All leads of a welding robot enter through this plate at the back of its base. Measure x from the middle of the base and z from the floor.

The base offers a flat face from x −128 to 128 and z 4 to 122, with an opening from −108 to 108 and 24 to 102. The plate carries:
- power socket at −42, 81: cut-out 113 x 35, four M4 screws at 130 x 32
- signal socket at 78, 72: barrel 47.6, four M4 screws on a 44.5 square
- welding socket M24 at 22, 40 and gas coupling M12 at −24, 40, each with a lock nut
- protective earth at −72, 38, for an M6 ring terminal; its contact must stay bare

Fitters pull plugs by hand and change sockets from outside. The joint must keep out spatter and splashes. We need 400 a year.

This is a flat piece with cut-outs, so it is laser-cut from mild steel, tumbled, tapped and powder-coated, with the threads and the earth's contact on the inner face masked.

I make it 5 mm thick. The M4 x 8 screws of the sockets then find their thread in the plate itself, seven turns under the signal socket's 3 mm flange and nearly six under the power socket's 4 mm, and these two sockets come off from outside without a nut to hold behind them. The M6 earth stud gets five turns.

The outline is 248 x 110, which overlaps the opening by 16 mm all round and stays on the base's face. Six M5 screws hold it, three along each long edge, near the middle of that overlap. Liquid sealant between plate and base keeps spatter and splashes out. The round cut-outs are 0.5 to 0.9 mm larger than the fittings. The power socket's window is 113 x 35, as given.

The welding socket's lock nut, 30 across flats, is tightened with a flat level at the bottom, which leaves 1 mm to the base. With a corner there it would keep the plate from seating: its corners reach 17.3 mm from its centre, but the opening's lower edge is only 16 mm below that. So before the plate goes on, the fitter holds the nut with a spanner, a flat parallel to the plate's lower edge, and tightens the socket from the front, as it can turn in its round cut-out.

The model, in FreeCAD:

```python
"""Connector plate."""

import FreeCAD as App
import Part
from FreeCAD import Vector

Y = Vector(0, 1, 0)
CLEARANCE = {3: 3.4, 4: 4.5, 5: 5.5, 6: 6.6, 8: 9, 10: 11, 12: 13.5, 16: 18}


def grid(us, vs):
    return [(u, v) for v in vs for u in us]


def oblong(u0, u1, v0, v1, r):
    return u0, u1, v0, v1, r


def centred(u, v, r=0, centre=(0, 0)):
    return oblong(centre[0] - u / 2, centre[0] + u / 2, centre[1] - v / 2, centre[1] + v / 2, r)


def square(size, centre=(0, 0)):
    """The corners of a square."""
    u, v = centre
    return grid((u - size / 2, u + size / 2), (v - size / 2, v + size / 2))


def prism(outline, start, end):
    """A block along y with rounded corners."""
    u0, u1, v0, v1, r = outline
    block = Part.makeBox(u1 - u0, end - start, v1 - v0, Vector(u0, start, v0))
    return block.makeFillet(r, [e for e in block.Edges if e.BoundBox.YLength > (end - start) / 2])


def disc(d, start, end, centre):
    return Part.makeCylinder(d / 2, end - start, Vector(centre[0], start, centre[1]), Y)


PLUG_BOX = (128, 235, 122)  # half width, rear face, height
PLUG_PLATE, PLUG_PLATE_T = oblong(-124, 124, 8, 118, 8), 5
PLUG_PLATE_BOLTS = [(p, CLEARANCE[5]) for p in grid((-116, 0, 116), (15, 111))]
PLATE_OUT = PLUG_BOX[1] + PLUG_PLATE_T
POWER_AT, POWER_CUT_OUT, POWER_PITCH = (-42, 81), (113, 35), (130, 32)  # bulkhead housing size 24B
SIGNAL_AT = (78, 72)
SIGNAL_PITCH = 44.5
POWER_SPOTS = grid((-POWER_PITCH[0] / 2, POWER_PITCH[0] / 2), (-POWER_PITCH[1] / 2, POWER_PITCH[1] / 2))
POWER_BOLTS = [((POWER_AT[0] + u, POWER_AT[1] + v), 4) for u, v in POWER_SPOTS]
SIGNAL_BOLTS = [(p, 4) for p in square(SIGNAL_PITCH, centre=SIGNAL_AT)]
WELD_SOCKET, GAS_COUPLING, EARTH = (22, 40, 24), (-24, 40, 12), (-72, 38)  # x, z, thread; the welding socket's nut has a flat level at the bottom
EARTH_SCREW = [(EARTH, 6)]  # a stud, on bare metal
PLUG_PLATE_CUTS = [(SIGNAL_AT, 48.5)] + [((x, z), d + 0.5) for x, z, d in (WELD_SOCKET, GAS_COUPLING)]
POWER_WINDOW = centred(*POWER_CUT_OUT, 1, POWER_AT)

holes = PLUG_PLATE_CUTS + PLUG_PLATE_BOLTS + POWER_BOLTS + SIGNAL_BOLTS + EARTH_SCREW

part = prism(PLUG_PLATE, PLUG_BOX[1], PLATE_OUT)
part = part.cut(prism(POWER_WINDOW, PLUG_BOX[1], PLATE_OUT))
part = part.cut([disc(d, PLUG_BOX[1], PLATE_OUT, centre) for centre, d in holes])

result = part
Part.show(result)
```
